- Job: the rotating housing of a differential in a small radio-controlled carrier. 500 rpm, 13.5 N m peak, packed with grease.
- Datum: z = 0 at the middle of the gear set, z along the axis.
- Driven gear: flat face at z = −11.2; four M4 screws come through it on radius 20.5, at 72, 108, 252 and 288 degrees.
- Four planets, tip diameter 15.2, z −11 to 11, on 4 mm m6 pins at radius 16.4, at ±24.5 and 180 ± 24.5 degrees. The gear holds the pins' far ends. A pin brings up to 450 N to this housing.
- Two sun gears, tip diameter 20.8, reaching z = ±11.2 with float. One 8 mm shaft leaves toward +z through a bush 8 × 10 × 12 and a seal 8 × 12 × 3.
- Ball bearing 15 × 24 × 5 at z = 24 to 29.
- A wheel of 61.4 diameter on a parallel shaft 43.75 away fills z = 15.5 to 23.5.
- Two a year.

The bearing, bush and seal must share one axis, so I turn journal and both seats in one chucking from 6061 bar. The gear pocket and pin holes are then milled from the open side.

The body is 54 mm across and stops at z = 14.7, which leaves 0.8 mm to the neighbouring wheel. Beyond that only a 17.5 mm hub passes the wheel's rim, stepping down to the 15 mm journal.

The pocket is a 27 mm bore with four 16.6 mm bores round it. Planets get 0.7 mm round their tips, and the outer wall keeps 2.3 mm. The pocket ends at z = 11.2, so the floor is 3.5 mm thick. The pins press into it through 3.98 mm holes: 450 N on 3.5 × 4 mm is 32 MPa, which aluminium bears. The M4 threads, 12 mm deep, sit in the solid metal between the planet pairs.

CAD program (FreeCAD, mm):

```python
"""Diff case."""

from math import asin, cos, degrees, radians, sin

import FreeCAD as App
import Part
from FreeCAD import Vector

GRIP = {4: 3.98}  # a reamed hole that holds an m6 pin
SUN, PLANET = (0.8, 24, 0), (0.8, 17, 0)
ROOT_R = 0.8
TIGHT = 0.009
PLANET_R = SUN[0] * (SUN[1] + PLANET[1]) / 2
PLANET_HALF = degrees(asin(PLANET[0] * PLANET[1] / 2 / PLANET_R))
PLANET_ANGLES = [a + s * PLANET_HALF for a in (0, 180) for s in (1, -1)]
DIFF_ROOM = 11.2
CASE_D = 54
CASE_TO = 14.7
CASE_SCREW_R = 20.5
CASE_SCREW_ANGLES = (72, 108, 252, 288)
CASE_THREAD = 12
SUN_ROOM = 27
PLANET_ROOM = 16.6
SUN_HOLE = 9
SUN_BUSH = (10, 12)
SUN_SEAL = (12, 3)
BOX_ROOM = 24
DIFF_BEARING = (15, 24, 5)
PITCH = {3: 0.5, 4: 0.7, 5: 0.8, 12: 1.75}
LEAD_IN = 0.5


def polar(r, angle):
    return r * cos(radians(angle)), r * sin(radians(angle))


def holes(shape, d, depth, *mouths):
    for mouth in mouths:
        shape = shape.cut(Part.makeCylinder(d / 2, depth, Vector(*mouth)))
    return shape


def tapped(shape, d, depth, *mouths):
    """Blind threads; the core hole runs four pitches deeper."""
    shape = holes(shape, d, depth, *mouths)
    return holes(shape, d - PITCH[d], depth + 4 * PITCH[d], *mouths)


def turned(*profile):
    """Revolves a profile of (radius, z) about z."""
    points = [Vector(r, 0, z) for r, z in profile]
    face = Part.Face(Part.makePolygon(points + points[:1]))
    return face.revolve(Vector(0, 0, 0), Vector(0, 0, 1), 360)


DIFF_END = BOX_ROOM + DIFF_BEARING[2]
SEAL_FROM = DIFF_END - SUN_SEAL[1]
BUSH_FROM = SEAL_FROM - 1 - SUN_BUSH[1]


def output_bore():
    """(radius, z) from the end of the hub inward: the seats of the seal and of the bush, each with its lead-in."""
    seal, bush, c = SUN_SEAL[0] / 2, SUN_BUSH[0] / 2, 0.3
    return [
        (seal + c, DIFF_END),
        (seal, DIFF_END - c),
        (seal, SEAL_FROM),
        (bush + c, SEAL_FROM),
        (bush, SEAL_FROM - c),
        (bush, BUSH_FROM),
        (SUN_HOLE / 2, BUSH_FROM),
    ]


def diff_hub(shape, start, pin_hole):
    """Journal of the differential's bearing, with the output's bore and the holes of the planets' pins."""
    r, end, root = (DIFF_BEARING[0] + TIGHT) / 2, DIFF_END, 8.75
    hub = turned(
        (0, start - 1),
        (root, start - 1),
        (root, BOX_ROOM),
        (r, BOX_ROOM),
        (r, end - LEAD_IN),
        (r - LEAD_IN, end),
        (0, end),
    )
    shape = shape.fuse(hub).removeSplitter()
    root_edges = [
        e for e in shape.Edges
        if isinstance(e.Curve, Part.Circle)
        and abs(e.Curve.Radius - root) < 1e-4
        and abs(e.CenterOfMass.z - start) < 1e-4
    ]
    shape = shape.makeFillet(ROOT_R, root_edges)
    shape = shape.cut(turned((0, end), *output_bore(), (SUN_HOLE / 2, 0), (0, 0)))
    return holes(shape, pin_hole, 20, *[(*polar(PLANET_R, a), 5) for a in PLANET_ANGLES])


case = Part.makeCylinder(CASE_D / 2, DIFF_ROOM + CASE_TO, Vector(0, 0, -DIFF_ROOM))
case = diff_hub(case, CASE_TO, GRIP[4])
case = holes(case, SUN_ROOM, 2 * DIFF_ROOM, (0, 0, -DIFF_ROOM))
case = holes(case, PLANET_ROOM, 2 * DIFF_ROOM, *[(*polar(PLANET_R, a), -DIFF_ROOM) for a in PLANET_ANGLES])
case = tapped(case, 4, CASE_THREAD, *[(*polar(CASE_SCREW_R, a), -DIFF_ROOM) for a in CASE_SCREW_ANGLES])

result = case.removeSplitter()
Part.show(result)
```
